A robot's cable bundle, about 15 mm thick, rises through a 40 mm tube on the swivel axis and must be held 100 mm above the turret's deck, so that it has a long free length in which to twist. Seen from that axis, the bundle's centre should stand about 14 mm out, and two M5 threads in the deck lie 36 mm out and 10 mm to each side; the tube ends 5 mm above the deck and turns relative to it, inside a rubber seal that reaches 26 mm out, flush with the deck, and may not be pressed on. Allow for a 30 N pull from the bundle in any direction, in dry purge air, with 400 arms built a year.

The part is a tall angle: a foot on the deck and an upright that the bundle is tied to. Laser-cut and bent sheet makes it in one piece with a single bend, zinc plated.

The upright's face stands 22 mm from the axis, which clears the tube by 2 mm and puts a 15 mm bundle where it is wanted. The bend's 6 mm outer radius means that the foot first touches the deck 28 mm out, beyond the seal.

The pull gives 30 × 100 = 3000 N mm at the foot. In a section 36 wide and 3 thick that is 56 MPa, and the top moves about 0.6 mm. With 2 mm sheet it would move 2 mm.

Two upright slots, 10 by 4 mm and 10 mm apart, take a cable tie round the 6 mm bridge between them. The upright ends 10 mm above their centres. The foot has two 5.5 mm holes, far enough from the bend for the screw heads.

The part in build123d (millimetres):

```python
"""Cable post. The deck is z = 0 and the swivel axis stands at x = 22, y = 0, so the bundle lies on the upright's +x side."""

from build123d import *

CLEAR = {2.5: 2.9, 3: 3.4, 4: 4.5, 5: 5.5, 6: 6.6, 8: 9, 10: 11, 16: 18}
O = (0, 0)


def grid(us, vs):
    return [(u, v) for u in us for v in vs]


PLATE_T = 3
BRACKET_FOOT = 8
POST_Y, POST_WIDE, POST_TIE, POST_SCREWS = 22, 36, 100, grid((-10, 10), [36])  # POST_Y and the screws are measured from the swivel axis; the bundle is tied high over the tube, for a long twist


def angle(t, foot, leg, y0, y1):
    """A plate bent square, with an inside radius of its thickness: the foot lies on z = 0 toward -x, the leg's back on x = 0."""
    with BuildPart() as bent:
        with BuildSketch(Plane.XZ.offset(-y1)) as section:
            Polygon((-foot, 0), O, (0, leg), (-t, leg), (-t, t), (-foot, t), align=None)
            fillet(section.vertices().sort_by_distance((0, 0, 0))[0], 2 * t)
            fillet(section.vertices().sort_by_distance((-t, t, 0))[0], t)
        extrude(amount=y1 - y0)
    return bent.part


reach = POST_SCREWS[0][1] - POST_Y
with BuildPart() as post:
    add(angle(PLATE_T, reach + BRACKET_FOOT, POST_TIE + 10, -POST_WIDE / 2, POST_WIDE / 2))
    with Locations(*[(-reach, x, PLATE_T) for x, _ in POST_SCREWS]):
        Hole(CLEAR[5] / 2)
    with BuildSketch(Plane.YZ):
        with Locations((-5, POST_TIE), (5, POST_TIE)):
            SlotOverall(10, 4, rotation=90)
    extrude(amount=-PLATE_T, mode=Mode.SUBTRACT)

result = post.part
```
